Small rings are needed, 1,400 a year, to keep a turning conveyor roller from rubbing on the steel rails at its ends. Each sits on a fixed 11.99 mm journal between the rail and a ball bearing whose inner ring is 17.1 mm across outside; the journal leaves 3.2 mm there at the front, where 0.1 to 0.3 mm of play is wanted, and 4.2 mm at the rear, where the bearing must be able to move by at least 1 mm.

One ring can serve both ends. At 3 mm thick it leaves 0.2 mm of play at the front and 1.2 mm at the rear, so nobody can mix up two versions.

The outside diameter is 16 mm. That stays within the bearing's 17.1 mm inner ring, so the ring never drags on the part that turns. The bore of 12.1 mm slides over the journal by hand, even with a thin plating.

It only stands still and takes light end thrust, so strength decides nothing. Free-cutting bright bar is drilled and parted on the lathe, which gives two parallel faces in one chucking. The rings are then tumbled to remove burrs and zinc-plated.

The model, in FreeCAD:

```python
"""Axle spacer."""

import FreeCAD as App
import Part
from FreeCAD import Vector

SPACER = 3

SPACER_D, SPACER_BORE = 16, 12.1

spacer = Part.makeCylinder(SPACER_D / 2, SPACER)
bore = Part.makeCylinder(SPACER_BORE / 2, SPACER + 2, Vector(0, 0, -1))

result = spacer.cut(bore)
Part.show(result)
```
